Two hollow half shafts turn the lift belts of a storage cabinet, and this part forms each of their four ends; 160 are needed a year. It joins a steel tube of 70 mm outside diameter and 5 mm wall, which may begin anywhere beyond 145 mm from the part's free tip. Measured from that tip, an outer end carries a belt pulley centred at 30 mm and a self-aligning bearing centred at 115 mm, whose inner ring reaches to 141 mm. An inner end enters a coupling by 63 mm. All bores are 35 mm, and pulley and coupling take a 10 x 8 x 50 parallel key. The belt pulls the pulley sideways with up to 3,000 N while the shaft turns, and the torque reaches 190 N m in both directions.

The pull acts 85 mm outside the bearing, so the turning journal sees 3,000 x 0.085 = 255 N m, or 61 MPa at 35 mm. That stress reverses with every turn, which makes the shoulder the place to look after: it lies at 150 mm, clear of the bearing's ring, and has a 4 mm fillet.

S355 welds well to the tube and is strong enough. The stub is turned from 70 mm bar in two set-ups, and the keyway is milled. A 59.7 mm spigot, 60 long, centres the stub in the tube's 60 mm bore. The 68 mm collar has a 3 mm bevel facing the tube's end, so the weld goes through the whole wall and onto the spigot.

The keyway is 5 deep and runs from 8 to 58 mm from the tip, well away from the bearing, where the bending peaks. One shape serves all four ends. The journal is masked when the shaft is painted.

The part in FreeCAD (millimetres):

```python
"""Shaft stub."""

import FreeCAD as App
import Part
from FreeCAD import Vector

SHAFT_D, STUB_L, STUB_COLLAR, STUB_SPIGOT, TORQUE_TUBE = 35, 150, 10, 60, (70, 5)
STUB_FILLET, WELD_BEVEL = 4, 3  # the belt bends the turning shaft: its shoulder is rounded, and the tube is welded right through, onto the spigot
STUB_KEY, STUB_KEY_AT = (10, 8, 50), 33  # DIN 6885 A


def turned(outline):
    """The half section of a round piece, from (radius, z) corners."""
    points = [Vector(r, 0, z) for r, z in outline]
    return Part.Face(Part.makePolygon(points + points[:1]))


TUBE_END = STUB_L + STUB_COLLAR
STUB_OUTLINE = [(0, 0), (SHAFT_D / 2 - 1, 0), (SHAFT_D / 2 - 0.005, -1), (SHAFT_D / 2 - 0.005, -STUB_L), (TORQUE_TUBE[0] / 2 - 1, -STUB_L),
                (TORQUE_TUBE[0] / 2 - 1, WELD_BEVEL - TUBE_END), (TORQUE_TUBE[0] / 2 - 1 - WELD_BEVEL, -TUBE_END),
                (TORQUE_TUBE[0] / 2 - TORQUE_TUBE[1] - 0.15, -TUBE_END),
                (TORQUE_TUBE[0] / 2 - TORQUE_TUBE[1] - 0.15, 1 - TUBE_END - STUB_SPIGOT),
                (TORQUE_TUBE[0] / 2 - TORQUE_TUBE[1] - 1.15, -TUBE_END - STUB_SPIGOT), (0, -TUBE_END - STUB_SPIGOT)]
STUB_KEY_DEPTH = 5

stub = turned(STUB_OUTLINE).revolve(Vector(0, 0, 0), Vector(0, 0, 1), 360)
shoulder = [e for e in stub.Edges
            if isinstance(e.Curve, Part.Circle)
            and abs(e.Curve.Center.z + STUB_L) < 0.01
            and e.Curve.Radius < SHAFT_D / 2]
stub = stub.makeFillet(STUB_FILLET, shoulder)

x, r = SHAFT_D / 2, STUB_KEY[0] / 2
top = -STUB_KEY_AT + STUB_KEY[2] / 2 - r
bottom = -STUB_KEY_AT - STUB_KEY[2] / 2 + r
slot = Part.Wire([
    Part.LineSegment(Vector(x, -r, bottom), Vector(x, -r, top)).toShape(),
    Part.Arc(Vector(x, -r, top), Vector(x, 0, top + r), Vector(x, r, top)).toShape(),
    Part.LineSegment(Vector(x, r, top), Vector(x, r, bottom)).toShape(),
    Part.Arc(Vector(x, r, bottom), Vector(x, 0, bottom - r), Vector(x, -r, bottom)).toShape(),
])
stub = stub.cut(Part.Face(slot).extrude(Vector(-STUB_KEY_DEPTH, 0, 0)))

result = stub
Part.show(result)
```
